A toy quadcopter's battery bay is an opening of 26.4 x 54 mm, centred on the body, with its upper rim at z = -7.5, and it needs a roof that also carries the flight board, whose underside lies at z = 1.6 with 1 mm of clipped pins below it. Four bosses with their tops at z = -1.4 stand at x = ±16.6, y = -9 and 11, under the board's holes for 1.7 mm screws; the hatch below has its inner face at z = -11.4 and may be pressed 0.45 mm further, and its 2 mm hinge pins lie at y = 24.9, z = -10.5, in open hooks with tops at z = -11, from which they should snap out only when forced. The 9 mm high cell ends at y = 19.9 with its plug stowed behind it, a 5.6 x 3 mm socket must pass through on its leads, and the hatch's 14 mm wide latch rises to z = 0.4 at the front end.

This is a box lid that several neighbours lean on, so one ABS moulding, drawn along z, does all the jobs. The roof is 0.9 mm thick with its top at z = -0.5, which leaves 2.1 mm under the board for the pins. Four ears with 3.8 mm posts carry the board, and the same screws run through them into the bosses. Below the ears only the lower half of the mould can shape the wall's outside, and there the 1° of draft that the rest of the wall has would run the wrong way, an undercut of 0.11 mm over 6.1 mm of height. So over each ear's 3.6 mm width the wall is thicker and narrows downward, from x = ±14.35 under the ear to ±14.24 at its foot.

Two fingers reach down over the hinge hooks to z = -9.2. That leaves a throat of 1.8 mm for a 2 mm pin, so the pin stays in until it is forced. Two 1.8 mm posts at the latch end stop the hatch after its 0.45 mm of overtravel.

A rib 3.6 mm deep keeps the plug off the cell. A slot of 6.2 x 3.6 mm in one corner passes the socket with 0.3 mm to spare all round, so the leads can be soldered beforehand. The front is cut away for the latch, and six windows lighten the roof.

The part in build123d (millimetres):

```python
"""Battery cradle."""

import math
from build123d import *

WALL = 0.9
DRAFT = 1
RIB = 0.9
CLEARANCE = 1.9
BOSS = 3.6
BAY_X, BAY_Y, BAY_Z, BAY_TOP, CEILING_Z = 13.2, 27, -12.4, -7.5, -1.4
HATCH, HATCH_GAP, PIP_D, KNUCKLE_R = 1, 0.2, 2, 1.9
HOOK = 0.6
PIP_PLAY = 0.1
THROAT = 1.8
HINGE_Y, HINGE_Z = BAY_Y - HATCH_GAP - KNUCKLE_R, BAY_Z + KNUCKLE_R
LATCH_HALF = 7
OVERTRAVEL = 0.45  # of the shut hatch at its stops, which lets the barb spring over the rim
STOP_X, STOP_Y, STOP_D = 9.4, -BAY_Y + 2.4, 1.8
CELL_LENGTH = 42
CELL_Y = -1.1
CELL_Z, CELL_END = BAY_Z + HATCH, CELL_Y + CELL_LENGTH / 2
BT_SIZE = (5.6, 3, 7)
BT_SLIP, BT_SLOT_LEDGE = 0.3, 0.2  # the socket passes a slot in the cradle's corner, on its leads from the flight board
STOW_X = 8.5
BOARD_Z = 1.6
BOARD_SCREWS = [(x, y) for x in (-16.6, 16.6) for y in (-9, 11)]


def post(diameter, base, tip, draft=DRAFT):
    """A drafted boss or core pin along z, which has this diameter at its tip."""
    wide = diameter / 2 + abs(tip - base) * math.tan(math.radians(draft))
    plane = Plane(origin=(0, 0, base), z_dir=(0, 0, tip - base))
    return Solid.make_cone(wide, diameter / 2, abs(tip - base), plane) if draft else Solid.make_cylinder(wide, abs(tip - base), plane)


def slab(length, width, base, tip, draft=DRAFT, at=(0, 0)):
    """A drafted rib or block along z, which has this length and width at its tip."""
    grow = 2 * abs(tip - base) * math.tan(math.radians(draft))
    return Solid.make_loft([Wire.make_rect(length + g, width + g, Plane(origin=(*at, z))) for z, g in ((base, grow), (tip, 0))], ruled=True)


def put(shape, places, mode=Mode.ADD):
    """Adds copies of a feature to the part that is being built, or cuts them from it."""
    add([shape.moved(place if isinstance(place, Location) else Pos(*place)) for place in places], mode=mode)


def latch_room():
    return slab(2 * LATCH_HALF + 1.6, 7.6, BAY_TOP - 1, 1, at=(0, -BAY_Y + 1.4))


top = CEILING_Z + WALL
with BuildPart() as cradle:
    add(slab(2 * (BAY_X + WALL), 2 * (BAY_Y + WALL), BAY_TOP, top))
    # Under the ears the lower half of the mould shapes the wall's outside, so there it is thicker and narrows downward
    put(slab(2 * (BAY_X + WALL + 0.14), 2 * BOSS, CEILING_Z, BAY_TOP) & slab(40, BOSS, BAY_TOP, CEILING_Z), [(0, y) for _, y in BOARD_SCREWS[:2]])
    add(slab(2 * BAY_X, 2 * BAY_Y, BAY_TOP, CEILING_Z), mode=Mode.SUBTRACT)
    put(slab(2.6, BOSS, CEILING_Z, top, 0), [(math.copysign(BAY_X + 1.8, x), y) for x, y in BOARD_SCREWS])
    put(post(BOSS + 0.2, CEILING_Z, BOARD_Z), BOARD_SCREWS)
    put(post(CLEARANCE, CEILING_Z, BOARD_Z, 0), BOARD_SCREWS, Mode.SUBTRACT)
    # Fingers over the hinge's hooks, and stops for the hatch when it is pressed shut
    put(slab(1, PIP_D + 0.6, BAY_TOP, HINGE_Z - PIP_D / 2 - PIP_PLAY + HOOK + THROAT, 0), [(side * (BAY_X + 0.62), HINGE_Y - 0.35) for side in (-1, 1)])
    put(post(STOP_D, CEILING_Z, CELL_Z + OVERTRAVEL, 0.6), [(side * STOP_X, STOP_Y) for side in (-1, 1)])
    add(slab(2 * STOW_X + 1, RIB, CEILING_Z, CEILING_Z - 3.6, 0.6, (0, CELL_END + 0.6)))  # between the cell and its plug
    with BuildSketch(Plane.XY.offset(top)):
        with GridLocations(16.8, 13, 2, 3):
            RectangleRounded(8, 11.4, 1.5)
        with Locations((BT_SLOT_LEDGE - BAY_X, BAY_Y - BT_SLOT_LEDGE)):
            RectangleRounded(BT_SIZE[1] + 2 * BT_SLIP, BT_SIZE[0] + 2 * BT_SLIP, 0.6, align=(Align.MIN, Align.MAX))
    extrude(amount=-WALL, mode=Mode.SUBTRACT)
    add(latch_room(), mode=Mode.SUBTRACT)

result = cradle.part
```
